The middle bone of a robot finger turns on a 3 mm pin between cheeks 28.9 mm apart, each with a collar 0.4 mm thick, and holds the end joint's 3 mm pin 34 mm further up in two collars pressed into 4.2 mm holes, where a tongue 17.5 mm wide turns between their flanges, 0.4 mm thick. From the lower pin on the centreline, a drive rod 6 mm wide comes from below to a cross barrel 6.4 mm in diameter and 18.2 mm long, on a 3 mm pin 5.7 mm ahead and 5.7 up; it pulls with up to 220 N along a line 19.3 mm to the left, which puts 320 N on the left bearing. A link 4.6 mm thick, 9.2 at its head, runs inside from 2.8 mm behind and 4.4 up to 5.8 ahead and 35.5 up; the bone below ends in a flat face 9 mm up, which must stop this one 2 degrees past straight; forward, it bends by 90 degrees. A separate plate closes the right side, and 20 are needed a year.

With the right side left to a plate, rod and link can be fitted before the plate closes it. The piece is milled from 7075 as a left cheek 4.8 mm thick with a solid middle, 18.4 mm wide. That width fits the barrel with 0.1 mm each side, and the tongue with its collars.

The off-centre pull loads the left leg most. Its end has a radius of 5.8 mm round a 5 mm bush seat, so 3.3 mm of metal remains each side: 320 / (2 × 3.3 × 4.2) = 12 MPa.

The rod comes up behind a lip at the front, and a slot 6.8 mm wide in this lip lets it swing out as the joint bends. A tunnel 8 mm wide takes the link, and opens at the front into a window 14 mm wide, from 19 mm up, where the link leans forward; its broad head stays above, in the fork. At the back, the heel is cut at 2 degrees, so it lies flat on the bone below when the joint reaches its stop. From there the side view tapers from 21 to 14.6 mm. Three M1.6 threads hold the plate.

The part in CadQuery (millimetres):

```python
"""Middle phalanx."""

import math
import cadquery as cq

FIRST_LEN = 40
MIDDLE_LEN = 34
OVERSTRETCH = 2  # knuckle and middle joint meet their homing stops this far past straight
LEAD_IN = 0.3
PITCH = {1.6: 0.35, 2: 0.4, 2.5: 0.45, 3: 0.5, 4: 0.7, 6: 1}
PIN_D = 3
PIN_ROOM = 0.02  # a pin is bonded into one of its holes with retaining compound, and slips into the others
PIN_HOLE = PIN_D + PIN_ROOM
COLLAR_D = 4.2
JOINT_BUSH_D = 5
JOINT_FLANGE = 0.6
JOINT_FLANGE_ROOM = 7
FIRST_TOP = FIRST_LEN + 9
CRANK_R = 8
CRANK_ANGLE = 45
ROD_PIN = (-CRANK_R * math.cos(math.radians(CRANK_ANGLE)), CRANK_R * math.sin(math.radians(CRANK_ANGLE)))
ROD_EYE_R = 3.2
MIDDLE_W, MIDDLE_IN, MIDDLE_FRONT, MIDDLE_BACK, MIDDLE_TOP, LEG_R = 28, 9.2, -11, 10, MIDDLE_LEN + 4.5, 5.8
MIDDLE_START, HEEL = ((FIRST_TOP - FIRST_LEN + y * math.sin(math.radians(OVERSTRETCH))) / math.cos(math.radians(OVERSTRETCH)) for y in (LEG_R, MIDDLE_BACK))  # at its stop the heel lies flat on the first phalanx
MIDDLE_TIP, MIDDLE_NOSE_R, LEG_KNEE = (-7.8, 6.8), 3, 5  # it tapers from knee and heel to its tip
FORK_FLOOR, WINDOW_W, WINDOW_Z = (24.2, 28.2), 14, 19  # the floor rises from front to back
TUNNEL_W, TUNNEL_Y, TUNNEL_FOOT = 8, (-4.5, 5.8), 7
ROD_SLOT, TAB_BACK, TAB_END = 6.8, -9.2, 2.6
SIDE_SCREWS = [(-7.3, 12.5), (-7.3, 17), (5.8, 23)]


def polar(r, degrees):
    return r * math.cos(math.radians(degrees)), r * math.sin(math.radians(degrees))


def near(x, y, z):
    return cq.selectors.NearestToPointSelector((x, y, z))


def upright(xs, ys, zs):
    """A block between two x, two y and two z."""
    return (
        cq.Workplane("XY", origin=(sum(xs) / 2, sum(ys) / 2, zs[0]))
        .rect(xs[1] - xs[0], ys[1] - ys[0])
        .extrude(zs[1] - zs[0])
    )


def core_depth(size, depth):
    return depth + 1.6 * PITCH[size]


def middle_side(xs):
    """The middle phalanx from the side, with the leg that reaches down to its joint."""
    middle = sum(xs) / 2
    return (
        cq.Workplane("YZ", origin=(xs[0], 0, 0))
        .moveTo(LEG_R, 0)
        .lineTo(LEG_R, MIDDLE_START)
        .lineTo(MIDDLE_BACK, HEEL)
        .lineTo(MIDDLE_TIP[1], MIDDLE_TOP)
        .lineTo(MIDDLE_TIP[0], MIDDLE_TOP)
        .lineTo(MIDDLE_FRONT, LEG_KNEE)
        .lineTo(*polar(LEG_R, 215))
        .threePointArc(polar(LEG_R, 290), (LEG_R, 0))
        .close()
        .extrude(xs[1] - xs[0])
        .edges(near(middle, LEG_R, MIDDLE_START))
        .fillet(1.6)
        .edges(near(middle, MIDDLE_TIP[0], MIDDLE_TOP))
        .fillet(MIDDLE_NOSE_R)
    )


def on_slope(low, high, z):
    """The point (y, z) at a height on the line through two others."""
    return low[0] + (high[0] - low[0]) * (z - low[1]) / (high[1] - low[1]), z


half, knee, heel = MIDDLE_W / 2, (MIDDLE_FRONT, LEG_KNEE), (MIDDLE_BACK, HEEL)
front, back = (on_slope(low, (y, MIDDLE_TOP), z) for low, y, z in zip((knee, heel), MIDDLE_TIP, FORK_FLOOR))

body = (
    cq.Workplane("YZ")
    .polyline([front, knee, (TAB_BACK, TAB_END), (TAB_BACK, MIDDLE_START), (LEG_R, MIDDLE_START), heel, back])
    .close()
    .extrude(MIDDLE_IN, both=True)
    .edges(near(0, TAB_BACK, MIDDLE_START))
    .fillet(ROD_EYE_R)
)
tunnel = upright((-TUNNEL_W / 2, TUNNEL_W / 2), TUNNEL_Y, (TUNNEL_FOOT, MIDDLE_LEN)).edges("|Z").fillet(3.2)
window = upright((-WINDOW_W / 2, WINDOW_W / 2), (2 * MIDDLE_FRONT, 0), (WINDOW_Z, MIDDLE_LEN)).edges("|Z").fillet(3.2)
rod_slot = upright((-ROD_SLOT / 2, ROD_SLOT / 2), (MIDDLE_FRONT, 0), (0, MIDDLE_START))

part = middle_side((-half, -MIDDLE_IN)).union(body).cut(tunnel).cut(window).cut(rod_slot)

# joint bush seat, collar and rod pin
part = (
    part.copyWorkplane(cq.Workplane("YZ", origin=(-half, 0, 0)))
    .pushPoints([(0, 0)])
    .circle(JOINT_BUSH_D / 2)
    .cutBlind(half - MIDDLE_IN)
    .pushPoints([(0, 0)])
    .circle(JOINT_FLANGE_ROOM / 2)
    .cutBlind(JOINT_FLANGE)
    .pushPoints([(0, MIDDLE_LEN)])
    .circle(COLLAR_D / 2)
    .cutBlind(half - MIDDLE_IN)
    .pushPoints([ROD_PIN])
    .circle(PIN_HOLE / 2)
    .cutBlind(half - MIDDLE_IN)
    .edges(near(-half, *ROD_PIN))
    .chamfer(LEAD_IN)
)

# side screws
part = (
    part.copyWorkplane(cq.Workplane("YZ", origin=(MIDDLE_IN, 0, 0)))
    .pushPoints(SIDE_SCREWS)
    .circle((1.6 - PITCH[1.6]) / 2)
    .cutBlind(-core_depth(1.6, 3.6))
    .pushPoints(SIDE_SCREWS)
    .circle(1.6 / 2)
    .cutBlind(-3.6)
)

result = part
```
